A wire feeder of up to 15 kg rides on top of a welding robot's elbow. Please design what carries it.

Origin: midway between the rear pair of screws in the elbow's pad, on the pad's face; x points forward.

- Pad: M6 threads at x = 0 and 34, y = ±28. It is 84 mm wide and ends at x = −12.
- Feeder: four lugs for M6 at x = −162 and −2, y = ±84. Between them its belly is 12 mm above the pad.
- Cable post: one M6 screw from below at x = −210, y = −4. It takes the pull of the hanging supply cables.
- A 6 mm sensor lead runs forward at y = 0, 34 mm up, and needs guiding ahead of the feeder, which ends at x = 24. Stay below 60 mm there, under the torch connector.

The arm swings fast among spatter. 600 a year.

The feeder's weight sits about 82 mm behind the origin, so it overhangs the pad by 70 mm: 150 × 0.07 = 10.5 N m. Counting only the 84 mm of plate above the pad, 4 mm of S235 sees 47 MPa. That leaves a factor of five to yield for the arm's jerks and the cables' pull, and M6 screw heads still fit under the feeder's belly.

One laser-cut blank does all the jobs. It is 184 mm wide to reach the lugs. A tail narrows from 80 to 40 mm and runs back to x = −222, to hold the cable post. In front a tongue 50 mm wide is bent up on the brake, with an inside radius of 4 mm, and ends 52 mm above the pad. Its 10 mm hole, 34 mm up, takes a rubber grommet for the sensor lead.

All screw holes are 6.6 mm. The piece is tumbled to break its edges, which cables may touch, and then powder coated.

The part in build123d (millimetres):

```python
"""Feeder bracket."""

import math
from typing import NamedTuple
from build123d import *

PITCH = {3: 0.5, 4: 0.7, 5: 0.8, 6: 1, 8: 1.25, 10: 1.5, 12: 1.75}
TAP_DRILL = {3: 2.5, 4: 3.3, 5: 4.2, 6: 5, 8: 6.8, 10: 8.5, 12: 10.2}
CLEAR = {3: 3.4, 4: 4.5, 5: 5.5, 6: 6.6, 8: 9, 10: 11, 12: 13.5}
POINT = 140  # drill point
REAMED = 0.15  # a side, left by the drill


def facing(way, across):
    """Places on a face that looks along way."""
    return lambda x=0, y=0, z=0: Plane((x, y, z), across, way).location


up = facing((0, 0, 1), (1, 0, 0))


def grid(a, b, x=0, y=0):
    return [(x + i * a / 2, y + j * b / 2) for i, j in ((1, 1), (-1, 1), (-1, -1), (1, -1))]


def on(place, points, z=0):
    return [place * Pos(x, y, z) for x, y in points]


class Holes(NamedTuple):
    """Like holes. A place is the mouth of a thread, or the seat of a screw's head; its z points out of the metal."""
    places: list
    d: float
    depth: float
    tapped: bool = False
    sink: tuple = ()  # counterbore or spot face: diameter, and how far it reaches out from the place
    reamed: bool = False


def passes(places, m, depth, sink=()):
    return Holes(places, CLEAR[m], depth, False, sink)


BRACKET_POINTS = grid(34, 56, 17)
BRACKET_THICK, BRACKET_BEND, BRACKET_BACK, BRACKET_FRONT, BRACKET_WIDE, BRACKET_LIP = 4, 4, -176, 48, 184, (50, 44)
FEEDER_POINTS = grid(160, 168, -82)
TAIL, TAIL_WIDE, TAIL_POST = -222, 40, (-210, -4)  # the bracket's tail carries a post, on which two clips take the pull of the hanging supply
LEAD_HOLE = 10
LEAD_UP = 26


def profile(points, place=Location()):
    """Half a section, (radius, height) about the z of place. A point with a third item, "arc", is the middle of an arc."""
    spots, edges, k = [(place * Pos(p[0], 0, p[1])).position for p in points], [], 0
    while k < len(points):
        arc = len(points[(k + 1) % len(points)]) == 3
        ends = [spots[(k + i) % len(points)] for i in range(2 + arc)]
        edges.append(Edge.make_three_point_arc(*ends) if arc else Edge.make_line(*ends))
        k += 1 + arc
    return Face(Wire(edges))


def drill(*sets):
    for holes in sets:
        r = TAP_DRILL[holes.d] / 2 if holes.tapped else holes.d / 2 - REAMED * holes.reamed
        deep = holes.depth + (3 * PITCH[holes.d] if holes.tapped else holes.reamed)
        mouth = [(0, holes.sink[1]), (holes.sink[0] / 2, holes.sink[1]), (holes.sink[0] / 2, 0)] if holes.sink else [(0, 0)]
        finished = [(holes.d / 2, 0), (holes.d / 2, -holes.depth), (r, -holes.depth)] if holes.tapped or holes.reamed else [(r, 0)]
        cutter = Solid.revolve(profile([*mouth, *finished, (r, -deep), (0, -deep - r / math.tan(math.radians(POINT / 2)))]), 360, Axis.Z)
        add([cutter.moved(place) for place in holes.places], mode=Mode.SUBTRACT, clean=False)


def flange_end(place, thick, radius, long):
    """Where a flange bent up by 90 degrees stands. place is the middle of the bend's start on the underside, with y leading into the bend."""
    return place * Pos(0, radius + thick, radius + thick) * Rot(90, 0, 0) * Pos(0, long, 0)


def bend_up(place, wide, thick, radius, long, corner):
    revolve(Face(Wire.make_polygon([(x, 0, z) for x, z in ((-wide / 2, 0), (wide / 2, 0), (wide / 2, thick), (-wide / 2, thick))])).moved(place), Axis((place * Pos(0, 0, radius + thick)).position, Plane(place).x_dir), 90)
    with BuildSketch(Plane(flange_end(place, thick, radius, 0))) as leg:
        Rectangle(wide, long, align=(Align.CENTER, Align.MIN))
        fillet(leg.vertices().group_by(Axis.Y)[-1], corner)
    extrude(leg.sketch, thick)


BRACKET_NOSE = up(BRACKET_FRONT) * Rot(0, 0, -90)


def bracket_corners():
    half, lip = BRACKET_WIDE / 2, BRACKET_LIP[0] / 2
    side = [(TAIL, TAIL_WIDE / 2 - 6), (TAIL + 6, TAIL_WIDE / 2), (BRACKET_BACK, TAIL_WIDE), (BRACKET_BACK, half - 6), (BRACKET_BACK + 6, half), (14, half), (BRACKET_FRONT - 6, 44), (BRACKET_FRONT - 6, lip), (BRACKET_FRONT, lip)]
    return [(x, -y) for x, y in side] + side[::-1]


with BuildPart() as bracket:
    extrude(Face(Wire.make_polygon(bracket_corners())), BRACKET_THICK, (0, 0, 1))
    bend_up(BRACKET_NOSE, BRACKET_LIP[0], BRACKET_THICK, BRACKET_BEND, BRACKET_LIP[1], 8)
    drill(passes(on(up(z=BRACKET_THICK), [*BRACKET_POINTS, *FEEDER_POINTS, TAIL_POST]), 6, BRACKET_THICK),
          Holes([flange_end(BRACKET_NOSE, BRACKET_THICK, BRACKET_BEND, LEAD_UP) * Pos(0, 0, BRACKET_THICK)], LEAD_HOLE, BRACKET_THICK))

result = bracket.part
```
